A tilting box carries a chuck and its work. I'd like you to do the plates that close its two ends.

Datum: the underside of the 20 mm top plate. The box's side plates are 12 mm thick, stand 576 mm apart and reach 235 mm down. Your plate is welded to the top and to both sides, and its outer face is flush with their ends. A thin cover closes the bottom and is screwed to the sides only; it carries nothing. The two end plates are 773 mm apart between centres.

The box is driven from one side. The load's 2,200 N m about the tilt axis enters at the middle and has to cross 290 mm to that side. Painted; dust outside, a motor inside. 40 a year.

With an open bottom, the two ends work as webs that bring the tilting moment to the driven side. As a couple 773 mm apart, each carries 2,200 / 0.773 = 2.85 kN. Over 290 mm that bends a plate 235 mm deep and 12 mm thick to about 7.5 MPa.

Strength would allow thinner plate. I keep 12 mm, as in the sides, so that the corner welds join equal thicknesses.

The piece is a laser-cut rectangle of S235, 576 × 235 mm. Its lower edge is level with those of the sides, so the cover can lie flat against it. Held by the sides alone, on screws 588 mm apart, the cover's 2 mm sheet would sag by about 1.6 mm in the middle and let dust in. So this edge has two M5 threads, 12 mm deep and 98 mm to either side of the middle. They cut the span to a third, 196 mm, and the sag to 1/81, about 0.02 mm. Your brief screws the cover to the sides only, so I'm asking its designer for two 5.5 mm holes to match at each end, 6 mm in from the edge. The cover still carries nothing.

The part in FreeCAD (millimetres):

```python
"""Box end. Its lower edge is z = 0; the brief's datum, the underside of the top plate, is z = 235."""

import FreeCAD as App
import Part
from FreeCAD import Vector

BOX_W = 600
BOX_BOTTOM = -135
BOX_TOP = 120
BOX_TOP_T = 20
BOX_WALL = 12
BOX_CEILING = BOX_TOP - BOX_TOP_T


def block(xs, ys, zs):
    return Part.makeBox(xs[1] - xs[0], ys[1] - ys[0], zs[1] - zs[0], Vector(xs[0], ys[0], zs[0]))


def both(size):
    return (-size / 2, size / 2)


def blind_tap(shape, points, d, pitch, depth):
    """Threads up into the lower edge; the tap drill goes three pitches further and ends in its point."""
    core, end = d - pitch, depth + 3 * pitch
    for x, y in points:
        shape = shape.cut(Part.makeCylinder(d / 2, depth, Vector(x, y, 0)))
        shape = shape.cut(Part.makeCylinder(core / 2, end, Vector(x, y, 0)))
        shape = shape.cut(Part.makeCone(core / 2, 0, 0.3 * core, Vector(x, y, end)))
    return shape


INSIDE_W = BOX_W - 2 * BOX_WALL
COVER_SCREWS = [(0, y) for y in both((BOX_W - BOX_WALL) / 3)]  # they divide the cover's span between the sides' screws in three

p = block(both(BOX_WALL), both(INSIDE_W), (0, BOX_CEILING - BOX_BOTTOM))
p = blind_tap(p, COVER_SCREWS, 5, 0.8, 12)

result = p.removeSplitter()
Part.show(result)
```
